Two rover bodies fold about a cross tube, and a pair of blocks on the front body carries that tube. Take x from the hinge axis toward the rear body, y up, and z outward from the block's inner face.

- The block stands on an aluminium bulkhead whose face is at x = -17; it is 8 thick, reaches y = ±15 and may be drilled. The front body's lid slopes down to its top edge, and there the lid's edge, with the foil on it, stands 0.85 proud of the face, at y = 15 to 16.
- A 6803 bearing (17 × 26 × 5) carries the 16.98 tube, flush with z = 0. Both blocks' bores must line up.
- The rear body's bulkhead is 17 from the axis and swings 30° each way.
- At each end of the swing, a horn on the rear body lands on a silicone buffer centred at y = ±28, z = -8. The buffer's head is 12 × 5, its free face at x = -4, its stem 4 mm. The rear body's horns belong to two lugs, one inward of each block at z = -15 to -1, with a 19.8 mm boss that ends 0.15 short of the bearing.
- Each buffer takes up to 340 N, the bearing about 400 N.
- An angle sensor needs two M2 threads at (±4.5, 13.5) in the outer face, z = 14.
- Four a year.

Bearing and stops share one piece, so the stop force returns to the hinge by a short path. It is milled from 6061-T6.

The body is 14 thick. Its nose has a radius of 15 about the axis: 2 mm of wall round the bearing and 2 to the rear bulkhead. Above and below the nose its faces lean back 38° from the upright, more than the 30° swing, so the bulkhead stays clear. The bearing seat is open at the inner face, with a 22 mm hole behind.

Two horns reach 15 inward at y = 19 to 35, and each has a 4 mm hole for a buffer's stem. They are 5.5 thick. At the root the stop force gives 340 × 8 = 2,720 N·mm over 81 mm³, or 34 MPa.

Two M4 threads, 21 apart, hold the base. The stop's moment, 340 × 28 = 9,500 N·mm, pulls the farther screw with about 390 N, and the horn's offset along the hinge adds about 200. Two 2.5 mm dowels between them line up the bores.

The part in CadQuery (millimetres):

```python
"""Hinge block. z runs outward along the hinge; the base faces -x. Its two horns reach inward, in front of the lug's."""

from math import cos, radians, sin
import cadquery as cq

HINGE_GAP = 17
THREAD_PITCH = {2: 0.4, 2.5: 0.45, 3: 0.5, 4: 0.7}
BEARINGS = {684: (4, 9, 4), 685: (5, 11, 5), 695: (5, 13, 4), 686: (6, 13, 5), 626: (6, 19, 6), 688: (8, 16, 5), 6900: (10, 22, 6),
            6803: (17, 26, 5), 71903: (17, 30, 7), "MF106": (6, 10, 3)}
LEAD_IN = 0.3
PRESS = 0.01
SEATS = {number: (d - PRESS, wide) for number, (_, d, wide) in BEARINGS.items()}  # N7
DOWEL = (2.5, 10)
BULKHEAD_H = 30
LUG_X, HINGE_T, HINGE_SCREW_Z, LUG_BOSS, HINGE_PLAY = 30, 14, 10.5, (19.8, 0.85), 0.3
BLOCK_X = LUG_X + HINGE_T + LUG_BOSS[1] + HINGE_PLAY / 2
HINGE_DOWEL_Z, HINGE_DOWEL_PROUD = 4.4, 4  # two dowels under each lug and block put its bore in line with its twin's
BLOCK_SCREW = 9
ANGLE_SCREWS = [(4.5, 13.5), (-4.5, 13.5)]
BUFFER, BUFFER_STEM, BUFFER_R, STOP_FACE = (12, 5), (4, 5), 28, 4
HORN_FOOT, HORN_BACK, BLOCK_HORN, BLOCK_RAKE = 14, 14.5, (19, 35), 38


def flipped(half):
    """A closed outline from its upper half."""
    return [*half, *[(x, -y) for x, y in reversed(half) if y]]


def tapped(part, plane, points, d, depth):
    """Blind threads, drilled three pitches deeper."""
    return (
        part.copyWorkplane(plane)
        .pushPoints(points).hole(d, depth)
        .pushPoints(points).hole(d - THREAD_PITCH[d], depth + 3 * THREAD_PITCH[d])
    )


HORN_HEEL = [(-HINGE_GAP, HORN_FOOT), (-HORN_BACK, HORN_FOOT + HINGE_GAP - HORN_BACK)]  # the horns stand clear of the front lid's edge
BUFFERS = [(-STOP_FACE - BUFFER[1], s * BUFFER_R, LUG_X + HINGE_T / 2 - BLOCK_X) for s in (1, -1)]


def hinge_base(part, z):
    """Two threads and two dowel holes in the face that stands on a bulkhead."""
    base = cq.Workplane("ZY", origin=(-HINGE_GAP, 0, z))
    return (
        tapped(part, base, [(0, s * HINGE_SCREW_Z) for s in (1, -1)], 4, 7.3)
        .pushPoints([(0, s * HINGE_DOWEL_Z) for s in (1, -1)])
        .cskHole(DOWEL[0], DOWEL[0] + 2 * LEAD_IN, 90, HINGE_DOWEL_PROUD + 0.5)
    )


r, a, (root, tip) = BULKHEAD_H / 2, radians(BLOCK_RAKE), BLOCK_HORN
nose, thick = (r / cos(a), 0), HORN_BACK + BUFFERS[0][0]
seat_d, seat_depth = SEATS[6803]
heel_x, heel_y = HORN_HEEL[1]

block = (
    cq.Workplane("XY")
    .polyline(flipped([*HORN_HEEL, (-HORN_BACK, tip), ((r - tip * sin(a)) / cos(a), tip), nose]))
    .close()
    .extrude(HINGE_T)
)
block = block.edges(">X").fillet(r)
block = block.edges(
    cq.selectors.NearestToPointSelector((heel_x, heel_y, HINGE_T / 2))
    + cq.selectors.NearestToPointSelector((heel_x, -heel_y, HINGE_T / 2))
).fillet(5.2)

horns = (
    cq.Workplane("XY", origin=(0, 0, LUG_X - BLOCK_X))
    .pushPoints(flipped([(thick / 2 - HORN_BACK, (root + tip) / 2)]))
    .box(thick, tip - root, BLOCK_X - LUG_X, centered=(True, True, False))
)
block = (
    block.union(horns)
    .copyWorkplane(cq.Workplane("YZ", origin=(BUFFERS[0][0], 0, 0)))
    .pushPoints([(y, z) for _, y, z in BUFFERS])
    .hole(BUFFER_STEM[0], thick)
    .copyWorkplane(cq.Workplane("YX"))
    .pushPoints([(0, 0)])
    .cskHole(seat_d, seat_d + 2 * LEAD_IN, 90, seat_depth)
    .pushPoints([(0, 0)])
    .hole(22, HINGE_T)
)
block = hinge_base(block, BLOCK_SCREW)
block = tapped(block, cq.Workplane("XY", origin=(0, 0, HINGE_T)), ANGLE_SCREWS, 2, 5)

result = block
```
